A painted pressure hull of 120 mm diameter is held behind its middle by a metal clamp in two halves, with a bore of 123.4 mm, 100 mm long, drawn up until a 1.5 mm gap is left between the halves. Something must fill the space in each half so that the hull sits firmly, its paint is not chafed and small errors in its diameter do not matter; the clamp's share of the load is at most 5.5 kN across, when the vehicle's tail is pushed sideways. It lives in sea water and in the sun on deck, and ten are needed a year.

Between hull and clamp there are 1.7 mm. A 2 mm rubber sheet is squeezed by 0.3 mm there, or 15%, which is enough to grip and to take up errors in diameter. EPDM stands salt water and sunlight.

The load is spread widely: the slots described below leave 120 x 72 mm of rubber to bear it, and 5.5 kN on that is 0.64 MPa. Plain sheet is therefore enough, and ten pieces a year would not pay for a mould.

Each piece covers 174 degrees, a flat strip about 185 mm long, and so ends some 2.4 mm short of the split. The rubber needs room to spread there, so as not to be pinched between the halves. The width is 96 mm, which leaves 2 mm at each end of the clamp for the same reason.

For an unbroken sheet, that room would be too small. Rubber keeps its volume, and the squeeze of 0.3 mm would drive out 5.4 cm3 in each half, while the margins hold only 2.1 cm3: the clamp would stop short of its 1.5 mm gap, or press rubber into the split. The strip therefore has eight lengthwise slots 3 mm wide, ending 5 mm from its ends, which leave nine bands of 8 mm. Squeezed to 1.7 mm, a band grows to 9.4 mm, and the slots take that up, with 1.6 mm left open in each. They are cut in the flat sheet, together with the outline.

The part in FreeCAD (millimetres):

```python
"""Clamp liner."""

import math
import FreeCAD as App
import Part
from FreeCAD import Vector

HULL_D = 120
LINER_T = 2
LINER_ARC = 174
LINER_L = 96
SLOT_COUNT, SLOT_W, SLOT_END = 8, 3, 5  # the squeezed rubber spreads into the slots, which end short of the strip's ends


def sector(diameter, z0, z1, angle):
    """A slice of a cylinder about Z, centred on +X."""
    axis = Vector(0, 0, 1)
    piece = Part.makeCylinder(diameter / 2, z1 - z0, Vector(0, 0, z0), axis, angle)
    return piece.rotated(Vector(0, 0, 0), axis, -angle / 2)


bore = HULL_D
wall = LINER_T
arc = LINER_ARC
length = LINER_L
band = (length - SLOT_COUNT * SLOT_W) / (SLOT_COUNT + 1)
slot_arc = arc - 2 * math.degrees(SLOT_END / ((bore + wall) / 2))

strip = sector(bore + 2 * wall, 0, length, arc).cut(sector(bore, 0, length, arc))
slots = []
for k in range(SLOT_COUNT):
    z = band + k * (band + SLOT_W)
    slots.append(sector(bore + 3 * wall, z, z + SLOT_W, slot_arc))

result = strip.cut(slots).removeSplitter()
Part.show(result)
```
